A robot with the build of an ant needs a pair of flat jaws that read as an ant's mandibles from above. Positions are from a jaw's pivot, a 3.96 mm journal that is 3.33 mm long from its shoulder to its clip, with the jaw shut; the two pivots stand 64 mm apart. The jaws' pads meet on the midline, 77 mm ahead. Each pad's bracket sits on the jaw's upper face with a #4-40 screw 77.1 mm ahead and 20.7 mm in, and its back needs the jaw to end 6.8 mm short of the midline. A closing cord pulls with up to 41 N from a guide 37 mm ahead and 27 mm in, and needs a lever of at least 38 mm. A light spring between the jaws, about 5 N, must open them. Grip reaches 22 N. Two a year, one for each side.

Mandibles bow outward, so the arm is an arc of 43 mm radius from the pivot to the pad's bracket. A flat profile with all its holes square to the sheet can be turned over, and one laser-cut shape serves both sides.

The cord is clamped under a #2-56 screw on the arc, 49 mm ahead of the pivot. Its lever is about 44 mm shut and still 39 mm when 22° open. That screw is also the most bent place: 22 N x 28 mm = 0.6 N m, which on a 9.5 x 3.18 mm section with its hole gives 13 MPa. 6061 sheet carries that easily.

Behind the pivot a short tail ends in a tapped hole 10 mm back and 9 mm in. The spring pulls the two tails together and so swings the tips apart. The pivot hole is reamed to 4 mm for a smooth fit on the journal, and the arc's end is cut straight, just clear of the bracket.

CAD program (CadQuery, mm):

```python
"""Jaw. The right jaw, shut, its pivot at the origin; turned over it is the left one."""

import cadquery as cq
from math import acos, atan2, cos, degrees, hypot, radians, sin, sqrt

NO2_D = 2.18
NO4_D = 2.84
LEAD_IN = 0.3
THIN_T = 3.18
KEEPER_L = 2.38
PIVOT_D = 4.0
JAW_PIVOT = (-45.0, 32.0)
JAW_R, JAW_W, JAW_ROOT, JAW_CORD, JAW_TAIL, JAW_TAIL_R = 43.0, 9.5, 45, 109, (10.0, -9.0), 3.0
JAW_CENTRE = (-35.2, -30.3)


def on(c, r, angle):
    """The point of a circle at an angle."""
    return (c[0] + r * cos(radians(angle)), c[1] + r * sin(radians(angle)))


JAW_HEEL, JAW_EYE = (on(JAW_CENTRE, JAW_R, a) for a in (JAW_ROOT, JAW_CORD))
TIP_Y = 11.3
PAD_T = 2.9
KEEPER_HEAD, KEEPER_ROOM = (3.97, 1.2), 0.6  # heads of the screws that hold the pad, diameter and height, and how deep they lie inside the bracket's back
PAD_BOSS_H = 0.3
BACKING_Y = PAD_T - PAD_BOSS_H + KEEPER_L + KEEPER_HEAD[1] + KEEPER_ROOM
JAW_TIP = (JAW_CENTRE[0] - sqrt(JAW_R**2 - (TIP_Y - JAW_PIVOT[1] - JAW_CENTRE[1]) ** 2), TIP_Y - JAW_PIVOT[1])


def link(a, ra, b, rb):
    """Two circles and the band between their tangents."""
    way = degrees(atan2(b[1] - a[1], b[0] - a[0]))
    spread = degrees(acos((ra - rb) / hypot(b[0] - a[0], b[1] - a[1])))
    return (
        cq.Workplane("XY")
        .moveTo(*on(a, ra, way + spread))
        .threePointArc(on(a, ra, way + 180), on(a, ra, way - spread))
        .lineTo(*on(b, rb, way - spread))
        .threePointArc(on(b, rb, way), on(b, rb, way + spread))
        .close()
    )


# the bow, round at the heel and cut off level at the tip
outer_r, inner_r = JAW_R + JAW_W / 2, JAW_R - JAW_W / 2
end_y = BACKING_Y + 0.05 - JAW_PIVOT[1]
outer_x, inner_x = (JAW_CENTRE[0] - sqrt(r**2 - (end_y - JAW_CENTRE[1]) ** 2) for r in (outer_r, inner_r))
bow = (
    cq.Workplane("XY")
    .moveTo(*on(JAW_CENTRE, outer_r, JAW_ROOT))
    .threePointArc(on(JAW_CENTRE, outer_r, JAW_CORD), (outer_x, end_y))
    .lineTo(inner_x, end_y)
    .threePointArc(on(JAW_CENTRE, inner_r, JAW_CORD), on(JAW_CENTRE, inner_r, JAW_ROOT))
    .threePointArc(on(JAW_HEEL, JAW_W / 2, JAW_ROOT - 90), on(JAW_CENTRE, outer_r, JAW_ROOT))
    .close()
    .extrude(THIN_T)
)

heel = (
    cq.Workplane("XY")
    .center(JAW_HEEL[0] / 2, JAW_HEEL[1] / 2)
    .slot2D(hypot(*JAW_HEEL) + JAW_W, JAW_W, degrees(atan2(JAW_HEEL[1], JAW_HEEL[0])))
    .extrude(THIN_T)
)
tail = link((0, 0), JAW_W / 2, JAW_TAIL, JAW_TAIL_R).extrude(THIN_T)

jaw = bow.union(heel).union(tail)

# pivot hole, with a lead-in at the mouth and on the far side
jaw = jaw.faces(">Z").workplane(origin=(0, 0, 0)).hole(PIVOT_D)
jaw = jaw.edges("%CIRCLE").edges(cq.selectors.RadiusNthSelector(0)).chamfer(LEAD_IN)

jaw = jaw.faces(">Z").workplane(origin=(0, 0, 0)).pushPoints([JAW_TIP]).hole(NO4_D)
jaw = jaw.faces(">Z").workplane(origin=(0, 0, 0)).pushPoints([JAW_EYE, JAW_TAIL]).hole(NO2_D)

result = jaw
```
